This pin joins the swivelling front caster of a robot vacuum cleaner to its chassis. Measured upward from the fork's lower face, it sits tight in the fork's 3.96 mm bore from 0 to 6 mm, then turns in the chassis' plastic bore of 4.2 mm from 6 to 26 mm, and a standard DIN 6799 clip of size 3.2 must keep the caster from falling out when the robot is lifted. The roller leaves 2 mm of room below the fork, and there are 10 mm above the chassis' bore. A foot on the robot puts 300 N on the roller, 6 mm behind the pin, of which the fork's collar takes the thrust at a radius of up to 3.2 mm. Yearly need: 100,000.

A plain headed pin does this job, and at 100,000 a year it is cold headed from C10C wire and zinc plated.

The shank is 4 mm, which gives 0.04 mm interference in the fork and 0.2 mm play in the chassis. The thrust goes through the fork's collar, so the pin sees only the moment that the collar can't take: 300 × (6 − 3.2) = 840 N mm. On a 4 mm section that is 840 / 6.28 = 134 MPa, well within what this steel bears.

The head is 6.4 mm wide and 1.2 mm high, so it stays 0.8 mm inside the room above the roller. It sets how far the pin goes in and carries the fork when the robot is lifted.

The clip's groove is 3.2 mm in diameter and 0.65 mm wide. It starts 26.2 mm above the head, 0.2 mm beyond the chassis' bore, so the caster turns freely. A chamfered end, 2.4 mm beyond the groove's start, leads the pin in.

The model, in OpenSCAD:

```openscad
// Caster stem.

$fn = 96;

END_PLAY = 0.2;
CASTER_BUSH_Z = 48;
STEM_Z = 22;
STEM_D = 4;
STEM_GROOVE = 3.2;
STEM_GRIP = CASTER_BUSH_Z + END_PLAY - STEM_Z;

// A profile (r, z) revolved about the z axis.
module stem(grip) {
    r = STEM_D / 2;
    groove = grip;
    neck = [
        [r, groove],
        [STEM_GROOVE / 2, groove],
        [STEM_GROOVE / 2, groove + 0.65],
        [r, groove + 0.65]
    ];
    rotate_extrude()
        polygon(concat(
            [[0, -1.2], [r + 0.9, -1.2], [r + 1.2, -0.9], [r + 1.2, 0], [r, 0]],
            neck,
            [[r, groove + 2], [r - 0.4, groove + 2.4], [0, groove + 2.4]]
        ));
}

stem(STEM_GRIP);
```
